- Carries the jets of a diffusion pump and leads oil vapour up to them. With the jet above it forms the lowest ring nozzle.
- Heights from the boiler floor, on which it stands.
- It is lowered through a 150 mm bore into a boiler 147 mm wide. Oil 19 mm deep must seal the gap there yet flow inward.
- The jet above rests at 220 mm. Its skirt, inside, widens from 79.6 mm there to 123 mm at 178 mm. The nozzle between needs a 2 to 3 mm throat.
- Vapour also rises inside that jet, through an opening of at least 50 mm.
- A 30 mm side nozzle is welded in at 102 mm.
- Opposite it, a 4 mm pin at 4 mm height reaches in to 68 mm radius and sets the angle.
- 240 °C, vacuum. 300 a year.

One stepped shell can be foot, vapour duct and inner half of the nozzle. It is spun from 1 mm stainless 304 with 3 mm inside corners; the holes follow.

The foot is 145.4 mm outside and leaves 0.8 mm to the boiler, narrow enough for the oil to seal. Six 6 mm holes near the floor let oil inward. A slot 4.6 mm wide drops over the pin with 0.3 mm a side.

Above the foot the shell narrows to 134 mm outside, which keeps 8 mm free to the 150 mm wall for gas. The side nozzle gets a 30.1 mm hole here.

Near the top, eighteen 10 mm holes feed vapour under the skirt. They total 14 cm², against about 8 cm² in the throat, so the throat governs the flow. The shoulder below them, 103 mm outside, comes within 2.5 mm of the skirt and forms that throat. The roof has a 56 mm opening for the vapour going higher.

The part in CadQuery (millimetres):

```python
"""Jet base, drawn upside down: z runs from the underside of the roof, 219 mm above the boiler floor, down to the foot."""

import math

import cadquery as cq

BORE = 150
SLIP = 0.1
WALL = 1.5
R_IN, R_OUT = BORE / 2, BORE / 2 + WALL
BOILER_WALL = 3  # thicker than the wall above it and flush with it outside, so the boiler is narrower inside
BOILER_R = R_OUT - BOILER_WALL
FLOOR_Z = 66
FORE_Z = 168
JET_T = 1
JET_CORNER = 3
BASE_Z = 285
BASE_R = BOILER_R - 0.8 - JET_T  # returning oil seals this gap
JET_BASE = [(28, 0), (40, 0), (40, 15), (50.5, 27), (50.5, 60), (66, 85), (66, 178), (BASE_R, 188), (BASE_R, BASE_Z - FLOOR_Z)]
BASE_VENTS = (18, 10, 8.5)
OIL_HOLES, OIL_HOLE_UP, KEY_W, KEY_H = (6, 6), 4.5, 4.6, 5
EJECTOR_D = 30


def radial(turn, r, z):
    """A plane that faces outward at that bearing, with its y along z."""
    c, s = math.cos(math.radians(turn)), math.sin(math.radians(turn))
    return cq.Plane(origin=(r * c, r * s, z), xDir=(-s, c, 0), normal=(c, s, 0))


def ring_of(count, r, z):
    return [radial(90 + 360 * k / count, r, z) for k in range(count)]


(r, foot), (count, d, depth) = JET_BASE[-1], BASE_VENTS
bore_r = JET_BASE[0][0]

# a closed jacket around the profile, longer than the base at both ends
outline = [(bore_r - 8, 0), *JET_BASE[1:-1], (r, foot + 10), (bore_r - 8, foot + 10)]
inside = cq.Wire.makePolygon([cq.Vector(x, 0, z) for x, z in outline], close=True).fillet(JET_CORNER)
jacket = (
    cq.Workplane("XZ")
    .add([inside, *inside.offset2D(JET_T)])
    .toPending()
    .revolve(360, (0, 0, 0), (0, 1, 0))
)

# trimmed to the roof opening and the foot
base = jacket.intersect(
    cq.Workplane("XY", origin=(0, 0, -2 * JET_T))
    .circle(R_IN)
    .circle(bore_r)
    .extrude(foot + 2 * JET_T)
)

for plane in ring_of(count, JET_BASE[1][0], depth):
    base = base.cut(cq.Workplane(plane).circle(d / 2).extrude(2 * JET_T, both=True))
for plane in ring_of(OIL_HOLES[0], r, foot - OIL_HOLE_UP):
    base = base.cut(cq.Workplane(plane).circle(OIL_HOLES[1] / 2).extrude(2 * JET_T, both=True))

base = base.cut(
    cq.Workplane(radial(0, 0, BASE_Z - FORE_Z)).circle((EJECTOR_D + SLIP) / 2).extrude(R_IN)
)
base = base.cut(  # slot for the alignment pin
    cq.Workplane(radial(180, 0, foot)).slot2D(2 * KEY_H + KEY_W, KEY_W, 90).extrude(R_IN)
)

result = base
```
